One end of a robot's counterbalance swings on this pin, which stands out from the column on one side only. Take the middle of the swinging eye's roller bearing as zero. That bearing has a 40 mm bore and is 38 mm wide. The column's boss has its face 46 mm away, with a 50 mm bore 60 mm deep. At the free end, a cap must be able to clamp the bearing's inner ring against the pin. The counterbalance pulls square to the pin with up to 38 kN, while it swings through some 30°. Spray reaches the place. 4,000 pins a year.

As a cantilever, the pin is worst loaded at the boss's face: 38 kN x 46 mm = 1.75 kN m. With the full 50 mm kept right up to the bearing, that makes 142 MPa, which 42CrMo4 carries with a good margin. Necked to 40 mm at the boss, it would see 280 MPa.

So the pin has just two diameters. The thick one is ground 0.08 mm oversize and pressed 60 mm deep into the boss, which leaves nothing to work loose. It ends in a shoulder 19 mm from the bearing's middle, on which the inner ring rests. At that step the 40 mm seat sees about 115 MPa.

The seat stops 0.5 mm short of the ring's outer face, so a cap bears on the ring and not on the pin. Two M8 threads, 22 mm apart, hold the cap and keep it from turning.

The boss's bore is blind, and a solid pin would give the air in it no way out: pressing would squeeze it to hundreds of bar, and any oil caught with it could stop the pin short. So a 6 mm hole runs along the pin's whole axis, 124.5 mm long and drilled from both ends. This comes out between the two threads, under the cap, and costs next to no strength. The press's ram needs a groove across its face, or it would close the hole.

The 27 mm between boss and bearing stand in the spray, just where the pin is bent most, and bare 42CrMo4 rusts. So they are painted once the pin is in the boss and before the eye goes on, with the shoulder's face and the seat kept clean.

The model, in build123d:

```python
"""Pivot pin."""

import math
from collections import namedtuple
from build123d import *

LEAD = 0.8  # lead-in chamfer of seats
PIVOT_BOSS = (68, 118, 204)
SNUG = 0.012
TIGHT = 0.08
PITCH = {3: 0.5, 4: 0.7, 5: 0.8, 6: 1, 8: 1.25, 10: 1.5, 12: 1.75, 16: 2, 20: 2.5}
B5008 = (40, 68, 38)
CLIP = {20: (19, 1.2, 1.3, 2.6), 62: (65, 2, 2.15, 5.5), 68: (71, 2.5, 2.65, 6.1)}
BALANCER_Z = 250
PIN_D = 50
PIN_DEPTH = 60


def turned(profile, at=Plane.XY):
    """A profile of (radius, z) or (radius, z, fillet) revolved about the z of a plane."""
    with BuildPart() as part:
        with BuildSketch(Plane.XZ) as half:
            Polygon(*[p[:2] for p in profile], align=None)
            for r, z, radius in (p for p in profile if len(p) == 3):
                fillet(half.vertices().sort_by_distance((r, z, 0))[0], radius)
        revolve(axis=Axis.Z)
    return at * part.part


def rod(d, z0, z1, at=Plane.XY, centre=(0, 0)):
    return at * Solid.make_cylinder(d / 2, abs(z1 - z0), Plane((*centre, min(z0, z1))))


def pad(sketch, z0, z1, at=Plane.XY, taper=0, edge=0):
    """A sketch raised from z0 to z1, with draft and a rounded far edge."""
    with BuildPart() as part:
        extrude(Pos(0, 0, z0) * sketch, amount=z1 - z0, taper=taper)
        if edge:
            fillet(part.edges().group_by(Axis.Z)[-1 if z1 > z0 else 0], edge)
    return at * part.part


Seat = namedtuple("Seat", "name d top floor cored at fit lead", defaults=(0, [(0, 0)], False, LEAD))
Spigot = namedtuple("Spigot", "name d top floor outside fit lead", defaults=(True, LEAD))
Flat = namedtuple("Flat", "name at w h r top floor turn", defaults=(0,))
Holes = namedtuple("Holes", "name d top depth at reamed tip", defaults=(False, 140))
Taps = namedtuple("Taps", "name d top depth at pitch", defaults=(None,))
Groove = namedtuple("Groove", "name bore floor at", defaults=((0, 0),))
BackFace = namedtuple("BackFace", "name d top width outside")


def drilled(d, top, depth, tip=140):
    return [(d / 2, top + 1), (d / 2, top - depth), (0, top - depth - d / 2 * math.tan(math.radians(90 - tip / 2))), (0, top + 1)]


def tap_drill(taps):
    """Pitch, core drill and its depth."""
    pitch = taps.pitch or PITCH[taps.d]
    return pitch, round(taps.d - pitch + 0.01, 1), taps.depth + 3 * pitch


def removed(f):
    """The metal that one feature takes away."""
    if isinstance(f, Flat):
        with BuildSketch() as plan:
            with Locations(f.at):
                SlotOverall(f.w, f.h) if f.h == 2 * f.r else RectangleRounded(f.w, f.h, f.r)
        return [pad(plan.sketch, f.floor, f.top + 1, Rot(0, 0, f.turn))]
    if isinstance(f, Groove):
        return [rod(CLIP[f.bore][0], f.floor, f.floor + CLIP[f.bore][2], centre=f.at)]
    r = f.d / 2
    if isinstance(f, Spigot):
        return [turned([(r, f.floor), (r, f.top - f.lead), (r - (f.lead + 1) * f.fit, f.top + 1), (f.outside / 2, f.top + 1), (f.outside / 2, f.floor)])]
    if isinstance(f, BackFace):
        return [turned([(r, f.top), (r, f.top - f.width), (f.outside / 2, f.top - f.width), (f.outside / 2, f.top)])]
    if isinstance(f, Seat):
        profile = [(0, f.floor), (r, f.floor), *([(r, f.top - f.lead), (r + f.lead, f.top)] if f.fit and f.lead else [(r, f.top)]), (0, f.top)]
    elif isinstance(f, Holes):
        profile = drilled(f.d, f.top, f.depth, f.tip)
        if f.reamed:
            profile = [*profile[:2], (r - 0.1, f.top - f.depth), *drilled(f.d - 0.2, f.top, f.depth + 2, f.tip)[1:]]
    else:
        _, core, deep = tap_drill(f)
        profile = [(r, f.top + 1), (r, f.top - f.depth), (core / 2, f.top - f.depth), *drilled(core, f.top, deep)[1:]]
    cutter = turned(profile)
    return [Pos(*at) * cutter for at in f.at]


def machined(sides):
    return [place * solid for place, features in sides.values() for f in features for solid in removed(f)]


Round = namedtuple("Round", "outside inside grooves", defaults=((), ()))


def lands(z, *steps, bore=False, edge=0.5):
    """A profile from z through lands of (diameter, end), with a lead-in chamfer on each proud edge."""
    points, way = [], -1 if bore else 1
    for k, (d, end) in enumerate(steps):
        low, high = (j in (-1, len(steps)) or way * (d - steps[j][0]) > 2 * edge for j in (k - 1, k + 1))
        points += [(d / 2 - way * edge, z), (d / 2, z + edge)] if low else [(d / 2, z)]
        points += [(d / 2, end - edge), (d / 2 - way * edge, end)] if high else [(d / 2, end)]
        z = end
    return points


def blank(shape):
    inside = shape.inside or [(0, shape.outside[0][1]), (0, shape.outside[-1][1])]
    with BuildPart() as part:
        add(turned([*shape.outside, *inside[::-1]]))
        for d, z0, z1, mouth in shape.grooves:
            add(turned([(d / 2, z0), (mouth / 2, z0), (mouth / 2, z1), (d / 2, z1)]), mode=Mode.SUBTRACT)
    return part.part


BEARING_FACE = B5008[2] / 2
CAP_SCREWS = [(0, -11), (0, 11)]
# Once pressed in, the pin is painted between boss and bearing. Its vent lets air and oil out of the blind bore
PIVOT_PIN = Round(lands(PIVOT_BOSS[2] - PIN_DEPTH - BALANCER_Z, (PIN_D + TIGHT, -BEARING_FACE), (B5008[0] + SNUG, BEARING_FACE - 0.5), edge=1))
PIVOT_PIN_JIG = {"end": (Pos(), [
    Taps("cap screws", 8, BEARING_FACE - 0.5, 16, CAP_SCREWS),
    Holes("vent", 6, BEARING_FACE - 0.5, BEARING_FACE - 0.5 - PIVOT_PIN.outside[0][1] + 1, [(0, 0)])])}

with BuildPart() as pin:
    add(blank(PIVOT_PIN))
    add(machined(PIVOT_PIN_JIG), mode=Mode.SUBTRACT)

result = pin.part
```
